Inside a drum-holding pedestal, a small air cylinder pushes a pad outward against the drum's bore. Design what hangs the cylinder from the pedestal's top plate.

Zero is the underside of that plate, on the cylinder's centre line. Two M8 countersunk screws come down through the plate, 42 mm to each side and 7.5 mm behind the cylinder's rear face, and reach about 14 mm below it. The cylinder is 54.5 mm square, lies level with its axis 38 mm below zero, and has four M6 threads in its rear face, on a 38 mm square. It pushes with 750 N, and the reaction presses its rear face against your part.

The assembly goes in from below through a 280 mm opening before the pedestal is bolted down. Inside it is dry, with some dust. Ten are needed each year.

One flat plate behind the cylinder is enough: the push presses the cylinder against it, and its top edge butts against the pedestal's plate. It is laser-cut from 15 mm S235, drilled, tapped and blackened.

The thickness comes from the top edge, which takes the two M8 threads. In 15 mm they keep 3.5 mm of steel on each side. The thrust, 38 mm down, tips the plate about its rear edge with 750 × 0.038 = 28.5 N m. The screws resist at 7.5 mm from that edge, with 1.9 kN each, which is little for M8. Bending in the plate is 28,500/(110 × 15²/6) = 7 MPa.

A width of 110 mm leaves 13 mm outside the M8 centres, and a height of 70 mm covers the cylinder's rear face. Four 6.6 mm holes take its M6 screws from behind.

The part in CadQuery (millimetres):

```python
"""Cylinder bracket, drawn lying flat.

As fitted, y points up, with y = 0 at the underside of the pedestal's plate, and z runs through the thickness towards the cylinder.
"""

import math
import cadquery as cq

SEAT_Z = 1120
CLAMP_Z = 1082
CYLINDER_HOLES = 38
BRACKET, BRACKET_T, BRACKET_SCREWS = (110, 70), 15, (-42, 42)
PITCH = {3: 0.5, 4: 0.7, 5: 0.8, 6: 1, 8: 1.25, 10: 1.5, 12: 1.75, 16: 2, 20: 2.5}
CORE = {3: 2.5, 4: 3.3, 5: 4.2, 6: 5, 8: 6.8, 10: 8.5, 12: 10.2, 16: 14, 20: 17.5}
CLEAR = {3: 3.4, 4: 4.5, 5: 5.5, 6: 6.6, 8: 9, 10: 11, 12: 13.5, 16: 17.5, 20: 22}
DRILL_POINT = 1 / math.tan(math.radians(59))


def square(side):
    return [(u * side / 2, v * side / 2) for u in (-1, 1) for v in (-1, 1)]


def tapped_hole(m, depth):
    core = CORE[m] / 2
    core_depth = depth + 3 * PITCH[m]
    return (
        cq.Workplane("XY")
        .polyline([
            (0, 0),
            (m / 2, 0),
            (m / 2, -depth),
            (core, -depth),
            (core, -core_depth),
            (0, -core_depth - core * DRILL_POINT),
        ])
        .close()
        .revolve(360, (0, 0, 0), (0, 1, 0))
    )


bracket = (
    cq.Workplane("XY")
    .moveTo(0, -BRACKET[1] / 2)
    .rect(*BRACKET)
    .pushPoints([(u, CLAMP_Z - SEAT_Z + v) for u, v in square(CYLINDER_HOLES)])
    .circle(CLEAR[6] / 2)
    .extrude(BRACKET_T)
)
for u in BRACKET_SCREWS:
    bracket = bracket.cut(tapped_hole(8, 17).translate((u, 0, BRACKET_T / 2)))

result = bracket
```
